The shoulder servo of a small robot arm stands in a three-sided printed seat, and this part must close the seat and hold the servo firmly in it. Datum: pan axis at table level, x forward, y left.
- Seat: x 15.4 to 47, y ±19.5, z 75 to 102, corners rounded 3 mm, open at the rear. Its cheeks are about 3.5 mm thick.
- Servo case inside: x 18.25 to 42.95, y ±16, from z 83.9 up.
- Screw holes in the servo, for 2 mm tapping screws: x 30.6 ±10.25, at z 90 on the right and z 86.25 on the left.
- The seat's front wall has eight diamond vents, 5.4 mm across, in four columns 8.2 apart and two rows 10.5 apart, centred at z 88.5. Keep them open.
- The upper arm's ears swing above z 107, about an axis along y at x 30.6, z 119. The arm's sides run on from them, 24 mm deep and from y ±20.3 outward, and swing to 7.4° below level in front and 13.1° at the rear.
- The servo reacts with up to 2.9 N·m about this axis and may give off 10 W for short spells. It cuts out at 70 °C.
- Needed: 1000 a year. The shape changes yearly.

The 2.9 N·m tips the servo's case toward the seat's open rear, with at least 160 N over the 18 mm that stand in the seat, so a closed collar goes round both. It is PETG, printed upright without support, with layers that run round the collar and carry the hoop pull. No mould is worth cutting for a shape that changes yearly.

The collar is 38 × 48.8 mm outside and 27 high. It ends at z 102, 5 mm below the swinging ears, but the arm swung fully back passes only about 1 mm above its rear corners, so it must not grow taller. It has 0.15 mm of play a side on the seat, and its side walls are 4.75 mm thick, which leaves room to sink the screw heads.

Four 2 × 10 screws pass through collar and cheek and take 4.5 mm of thread in the servo, so they draw all three together. The head pockets are teardrops, which print without support.

At the open rear, a pad 31.4 mm wide reaches in between the cheeks and bears on the servo's case. The eight vents continue through the front wall in line with the seat's. They bare less than 1 cm² of the case and shed under 0.1 W, so the heat must leave by the servo's upper part and through the plastic. PLA softens at 55 to 60 °C, before the servo cuts out at 70 °C, and a PLA collar could then give under its screws. PETG softens near 80 °C, about 10 °C above the cut-out. The seat gets as warm, so its designer is asked to print it in PETG too, with its shape unchanged.

The model, in build123d:

```python
"""Shoulder motor holder, printed upright in PETG, as PLA softens before the servo cuts out."""

import math
from build123d import *

SHOULDER_X, SHOULDER_Z = 30.6, 119
SERVO_W = 24.7
SERVO_DECK = 16
MOUNT_PITCH = 20.5
MOUNT_TOP = 29
MOUNT_REAR = 32.75
SMALL_CLEAR = 2.2
SMALL_POCKET = 4.2
SMALL_LENGTH = 8
SMALL_SEAT = 19.5  # where the head of an 8 mm screw would lie, from the servo's middle, with 4.5 of thread in the case
CHEEK_HALF = 19.5  # from the middle to the outside of the seat's cheeks
LONG_LENGTH = 10  # these screws draw collar, cheeks and servo together
LONG_SEAT = SMALL_SEAT + LONG_LENGTH - SMALL_LENGTH
FIT = 0.15  # a side, between collar and seat
LEAD_IN = 0.5
SOFT = 1  # radius of small edges
THROUGH = 120
C_TOP = 75
CUP_X, CUP_L, CUP_R = 31.2, 31.6, 3  # front wall and two cheeks of the servo's seat, which the collar closes at the rear
COLLAR_X, COLLAR_L, COLLAR_R, COLLAR_EDGE, COLLAR_TOP, SLEEVE_W = 31.7, 38, 7.5, 1.5, 102, 48.8
VENT, VENT_ALONG, VENT_ACROSS = 5.4, 10.5, 8.2  # diamond holes, 2 x 4


def top(z):
    return Plane.XY.offset(z)


def side(y):
    """Sketch in x and z at y; it extrudes toward -y."""
    return Plane.XZ.offset(-y)


def across(x):
    return Plane.YZ.offset(x)


def outline(corners, plane):
    """A sketch through the corners, rounded where they have a radius."""
    points = [c[:2] for c in corners]
    if sum(a[0] * b[1] - b[0] * a[1] for a, b in zip(points, points[1:] + points[:1])) < 0:
        points.reverse()
    with BuildSketch() as sketch:
        Polygon(*points, align=None)
        for u, v, *radius in corners:
            if radius:
                fillet(sketch.vertices().sort_by_distance((u, v, 0))[0], radius[0])
    return plane * sketch.sketch


def bores(places, d, plane, point=None):
    """Round holes; with point (degrees), teardrops that print lying without support."""
    with BuildSketch() as sketch:
        with Locations(*places):
            Circle(d / 2)
            if point is not None:
                Rectangle(d / 2, d / 2, rotation=point - 45, align=(Align.MIN, Align.MIN))
    return plane * sketch.sketch


def diamonds(places, length, width, plane):
    with BuildSketch() as sketch:
        with Locations(*places):
            Polygon((length / 2, 0), (0, width / 2), (-length / 2, 0), (0, -width / 2), align=None)
    return plane * sketch.sketch


def grid(du, dv, nu, nv, centre=(0, 0)):
    return [(centre[0] + du * (i - (nu - 1) / 2), centre[1] + dv * (j - (nv - 1) / 2)) for i in range(nu) for j in range(nv)]


def face_of(servo, height):
    """The plane at a height on the servo, looking outward, x kept."""
    return Plane(servo.origin + servo.z_dir * height, x_dir=servo.x_dir, z_dir=servo.z_dir * math.copysign(1, height))


TOP_MOUNTS = grid(0, MOUNT_PITCH, 1, 2, (-MOUNT_TOP, 0))
REAR_MOUNTS = grid(0, MOUNT_PITCH, 1, 2, (-MOUNT_REAR, 0))
SERVO_2 = Plane((SHOULDER_X, 0, SHOULDER_Z), x_dir=(0, 0, 1), z_dir=(0, -1, 0))


def cut_servo_screws(servo, points=(None, None), sides=(1, -1), seat=SMALL_SEAT):
    """Clearance holes and head pockets for the small screws in the servo's tail."""
    for way, places, point in zip(sides, (TOP_MOUNTS, REAR_MOUNTS), points):
        extrude(bores(places, SMALL_CLEAR, face_of(servo, way * SERVO_DECK)), amount=seat - SERVO_DECK, mode=Mode.SUBTRACT)
        extrude(bores(places, SMALL_POCKET, face_of(servo, way * seat), point), amount=THROUGH / 4, mode=Mode.SUBTRACT)


def at_height(part, axis, value):
    """The edges that lie in the plane at value along the axis."""
    return part.edges().filter_by(lambda e: all(abs(e.position_at(t).dot(axis.direction) - value) < 1e-4 for t in (0, 0.5, 1)))


def cut_shoulder_vents():
    """In line through the collar and the seat's front wall, to the servo's case."""
    vents = grid(VENT_ACROSS, VENT_ALONG, 4, 2, (0, (C_TOP + COLLAR_TOP) / 2))
    extrude(diamonds(vents, VENT, VENT, across(SHOULDER_X + SERVO_W / 2 + FIT)), amount=COLLAR_L, mode=Mode.SUBTRACT)


with BuildPart() as collar:
    with BuildSketch(top(C_TOP)):
        with Locations((COLLAR_X, 0)):
            RectangleRounded(COLLAR_L, SLEEVE_W, COLLAR_R)
    extrude(amount=COLLAR_TOP - C_TOP)
    fillet(at_height(collar, Axis.Z, COLLAR_TOP), COLLAR_EDGE)
    chamfer(at_height(collar, Axis.Z, C_TOP), LEAD_IN)
    with BuildSketch(top(C_TOP)):
        with Locations((CUP_X, 0)):
            RectangleRounded(CUP_L + 2 * FIT, 2 * (CHEEK_HALF + FIT), CUP_R)
    extrude(amount=COLLAR_TOP - C_TOP, mode=Mode.SUBTRACT)
    # a pad between the cheeks bears on the servo
    wall, case = CUP_X - CUP_L / 2 - SOFT, SHOULDER_X - SERVO_W / 2
    pad = [(wall, C_TOP), (case - LEAD_IN, C_TOP), (case, C_TOP + LEAD_IN), (case, COLLAR_TOP - LEAD_IN), (case - LEAD_IN, COLLAR_TOP), (wall, COLLAR_TOP)]
    extrude(outline(pad, side(0)), amount=SERVO_DECK - 2 * FIT, both=True)
    cut_shoulder_vents()
    cut_servo_screws(SERVO_2, (0, 0), seat=LONG_SEAT)

result = collar.part
```
